Two thin receiver aerials leave the tail of our racing drone and must be held up and apart, clear of the rear propellers. Design the piece that holds their tubes.

It sits on a flat shelf, some 20 to 26 mm wide. Datum: its centre; a 0.5 mm step lies 5.3 mm ahead. Two M2 inserts lie 5.5 mm to each side. The aerials, 1 mm thick, come up through 2.6 mm holes 10.1 mm to each side and 1 mm forward, rising backward at 50° and splayed 20° outward. Each goes on into a tube 3.2 mm outside, 1.8 mm inside and 66 mm long. The tubes start 12 mm to each side, 4.5 mm behind and 2.4 mm above the datum, and point backward, risen 20° and splayed 20°. Blades sweep some 4 mm below the shelf, so nothing may hang below its face. The craft tumbles often, in the wet. 300 a year.

Two sockets at compound angles, with angled ways leading into them, would need side cores in a mould. Sintered in PA12 they cost nothing extra, and 300 a year would not pay for a tool. It is printed on its flat seating face and tumbled smooth.

The body is a 35 × 10 × 4 mm plate with rounded ends. It clears the step in front by 0.3 mm and overhangs the shelf at the sides. Each tube is glued 6 mm deep into a socket with 1.05 mm of wall, enough to hold it straight in a tumble. The sockets are 3.3 mm wide, which leaves 0.05 mm a side for the glue. Sintered holes often come out 0.1 to 0.2 mm small; at 3.1 to 3.2 mm they would not take the tube. So a 3.3 mm drill is run 6 mm deep into each before the tubes are glued.

Behind each socket runs a 1.8 mm way, the tube's own bore, so the aerial meets no step there. Where it comes up from the shelf, a rounded 3.2 mm hollow lets it turn from 50° to 20° without a sharp edge.

The flat face alone does not keep water out of the aerials' holes. So the holder is screwed down on a thin bed of silicone round them, which peels off again.

The two screw heads are sunk 1.8 mm. There is a low pad in the middle and a ring mark at each end.

The part in FreeCAD (millimetres):

```python
"""Antenna holder. It is drawn in the craft's place: the datum, the centre of the shelf, is at (0, 27, 46), the nose is toward -y and z is up."""

import FreeCAD as App
import Part
from FreeCAD import Vector

M2_CLEAR = 2.4
HOLDER_Y, HOLDER_Z, HOLDER_L, HOLDER_W, HOLDER_T = 27, 46, 35, 10, 4  # ahead of the rear blades and 4 mm above them
HOLDER_SCREW_PITCH, HOLDER_RING_PITCH, HOLDER_SEAT = 11, 28, 2.2
TUBE_ROOT = (12, 31.5, 48.4)
TUBE_SPLAY = 20
TUBE_RISE = 20
TUBE_D = 3.2
TUBE_BORE = 1.8
SOCKET_L = 6
AERIAL_AT = (10.1, 26)
AERIAL_HOLE = 2.6
SOCKET_D = 3.3  # drilled to size after sintering


def way(rise, splay=0):
    """A direction toward the tail, risen and splayed by these angles."""
    turn = App.Rotation(Vector(0, 0, 1), -splay) * App.Rotation(Vector(1, 0, 0), rise)
    return turn.multVec(Vector(0, 1, 0))


def rounded_pad(length, width, height, corner, z):
    """A pad on the holder's centre with round corners and a 0.8 fillet round its top."""
    pad = Part.makeBox(length, width, height, Vector(-length / 2, HOLDER_Y - width / 2, z))
    uprights = [e for e in pad.Edges if abs(e.CenterOfMass.z - z - height / 2) < 1e-4]
    pad = pad.makeFillet(corner, uprights)
    rim = [e for e in pad.Edges if abs(e.CenterOfMass.z - z - height) < 1e-4]
    return pad.makeFillet(0.8, rim)


TUBES = [(Vector(side * TUBE_ROOT[0], *TUBE_ROOT[1:]), way(TUBE_RISE, side * TUBE_SPLAY)) for side in (1, -1)]
AERIALS = [Vector(side * AERIAL_AT[0], AERIAL_AT[1], HOLDER_Z) for side in (1, -1)]
HOLDER_SCREWS = [Vector(side * HOLDER_SCREW_PITCH / 2, HOLDER_Y, HOLDER_Z) for side in (1, -1)]

holder = rounded_pad(HOLDER_L, HOLDER_W, HOLDER_T, 4, HOLDER_Z)
holder = holder.fuse(rounded_pad(6, 7.6, 1.4, 1.5, HOLDER_Z + HOLDER_T)).removeSplitter()

for root, along in TUBES:
    holder = holder.fuse(Part.makeCylinder(TUBE_D / 2 + 1.1, SOCKET_L + HOLDER_T, root - along * HOLDER_T, along))
holder = holder.removeSplitter()
for root, along in TUBES:
    holder = holder.cut(Part.makeCylinder(SOCKET_D / 2, SOCKET_L, root, along))
    holder = holder.cut(Part.makeCylinder(TUBE_BORE / 2, 6, root, along * -1))

for at in AERIALS:
    holder = holder.cut(Part.makeSphere(AERIAL_HOLE / 2 + 0.3, at))

for at in HOLDER_SCREWS:
    holder = holder.cut(Part.makeCylinder(M2_CLEAR / 2, HOLDER_T, at))
    holder = holder.cut(Part.makeCylinder(2.2, HOLDER_T - HOLDER_SEAT, at + Vector(0, 0, HOLDER_SEAT)))

# The seating face is plain; a thin bed of silicone seals it round the aerials' holes
holder = holder.cut(Part.makeBox(60, 60, 20, Vector(-30, HOLDER_Y - 30, HOLDER_Z - 20)))

# Ring marks on its ends
for side in (1, -1):
    at = Vector(side * HOLDER_RING_PITCH / 2, HOLDER_Y - 0.5, HOLDER_Z + HOLDER_T - 0.8)
    ring = Part.makeCylinder(2.3, 0.8, at).cut(Part.makeCylinder(1.2, 0.8, at))
    holder = holder.cut(ring)

result = holder.removeSplitter()
Part.show(result)
```
